- Job: gather a cat's body heat from several directions, at about 1 m, onto a motion sensor in a floor toy, and close the hole in front of it.
- Datum: the hole's axis, level, where it meets the outer skin.
- Housing: ABS wall 2 mm thick, leaning back 9.4 degrees, with a round hole of 15.5 mm. Nothing may stand more than 0.1 mm proud of the skin.
- Inside the wall, an upright rib has its face 8.7 mm to one side of the axis; use it to fix the turn.
- Sensor: window about 6 mm behind the skin, on the axis.
- Two ribs of the base, 15.5 mm apart, come up behind and leave 3.4 mm from the skin, parallel to the wall. Room sideways is 10.5 mm each way.
- Household use; paws push on it.
- 60,000 a year.

Body heat is long-wave infrared, which most clear plastics stop. Polyethylene passes it if thin, so I mould the lens in HDPE with a wall of 0.8 mm.

One lens would see one direction. Seven small domes, one in the middle and six round it at 4.4 mm, each throw their own view on the sensor, and a moving cat crosses from one to the next. Their radius of 3 mm gives a focal length of 3/0.54 = 5.6 mm, close to the sensor's 6. They stand 0.75 mm high on a face sunk 0.8 mm, so they end about level with the skin.

The lens is a shallow cup 15.58 mm across, a light press in the 15.5 hole. A flange of 18.5 mm behind the wall stops it from being pulled out. Its back leans with the wall and lies 0.2 mm before the base's ribs, which stop a paw from pushing it in. A flat on the flange, 8.6 mm from the axis, lies against the rib.

The part in CadQuery (millimetres):

```python
"""Lens. Seven lenslets in a cup that is pressed into the dome from behind; once the dome is on, its flange and the base's ribs trap it."""

import math
import cadquery as cq


def polar(radius, degrees):
    return radius * math.cos(math.radians(degrees)), radius * math.sin(math.radians(degrees))


WALL = 2
GAP = 0.2  # seams
LEAD = 0.3  # lead-in chamfers
DOME_HALF, DOME_H = 92.5, 92.5
DOME_FULL, DOME_SINK = 2.25, 4  # power of the profile; its widest line lies below the floor, which drafts the rim
DOME_SQUARE = (0.048, -0.005)  # four- and eight-fold swell of the plan; it fades out toward the top
LENS_D, LENS_Z, LENS_WALL = 15.5, 17.3, 0.8
LENSLET, LENSLET_R, LENSLET_H = 4.4, 3, 0.75  # pitch, curve and height; they focus on the sensor, 6 behind
FLANGE_W = 1.5
LENS_FLANGE = 1.2
KEY_FLAT = 0.85


def dome_half(z, inset=0):
    """Half the dome's width across its sides at height z, inset below its skin."""
    def full(h):
        return math.sqrt(1 - ((h + DOME_SINK) / (DOME_H - inset + DOME_SINK)) ** DOME_FULL)
    return (DOME_HALF - inset) * full(z) / full(0)


def dome_lean(z):
    return math.degrees(math.atan(dome_half(z - 0.5) - dome_half(z + 0.5)))


def dome_point(z, inset, angle):
    """The dome's plan is a square with bulging sides that becomes a circle at the top."""
    swell = sum(k * (1 - math.cos(math.radians(4 * n * angle))) for n, k in enumerate(DOME_SQUARE, 1))
    return polar(dome_half(z, inset) * (1 + swell * (1 - z / DOME_H)), angle)


def dome_section(z, inset=0):
    points = [cq.Vector(*dome_point(z, inset, angle), z) for angle in range(45, 405, 9)]
    edge = cq.Edge.makeSpline(points, periodic=True, parameters=list(range(len(points) + 1)))
    return cq.Wire.assembleEdges([edge])


def dome_body(inset=0):
    return cq.Solid.makeLoft(
        [dome_section((DOME_H - inset) * math.sin(math.radians(angle)), inset) for angle in range(-2, 89, 6)]
    )


def front_plane(out):
    """Behind the lens: z points out of the dome and y up."""
    return cq.Plane((-out, 0, LENS_Z), (0, -1, 0), (-1, 0, 0))


LENS_PLANE = front_plane(dome_half(LENS_Z))
LENS_FACE = cq.Plane.XY().rotated((-dome_lean(LENS_Z), 0, 0))
LENS_BACK = cq.Workplane(LENS_FACE).workplane(offset=-WALL - LENS_FLANGE)


def flange_plan(d):
    return (
        cq.Sketch()
        .circle(d / 2 + FLANGE_W)
        .push([(-d - KEY_FLAT, 0)])
        .rect(d, 2 * d, mode="s")
        .reset()
    )


face = cq.Workplane(LENS_FACE).workplane(offset=-0.8)
lenslets = (
    face.workplane(offset=LENSLET_H - LENSLET_R)
    .pushPoints([(0, 0)] + [polar(LENSLET, 60 * k) for k in range(6)])
    .sphere(LENSLET_R, angle1=math.degrees(math.asin(1 - LENSLET_H / LENSLET_R)) - 2)
)
cup = (
    cq.Workplane("XY", origin=(0, 0, -6))
    .circle((LENS_D + 0.08) / 2)
    .extrude(8)
    .cut(face.rect(40, 40).extrude(10))
    .faces(">Z")
    .edges()
    .chamfer(LEAD)
)
pocket = cq.Solid.extrudeLinear(
    cq.Wire.makeCircle(
        LENS_D / 2 - WALL / 2 - GAP,
        LENS_FACE.toWorldCoords((0, 0, -0.8 - LENS_WALL)),
        LENS_FACE.zDir,
    ),
    [],
    cq.Vector(0, 0, -3),
)
lens = (
    cq.Workplane("XY", origin=(0, 0, -6))
    .placeSketch(flange_plan(LENS_D))
    .extrude(8)
    .intersect(cq.Workplane(obj=dome_body(WALL).moved(cq.Location(LENS_PLANE).inverse)))
    .union(cup)
    .cut(LENS_BACK.rect(40, 40).extrude(-10))
    .cut(cq.Workplane(obj=pocket))
    .union(lenslets)
)

result = lens
```
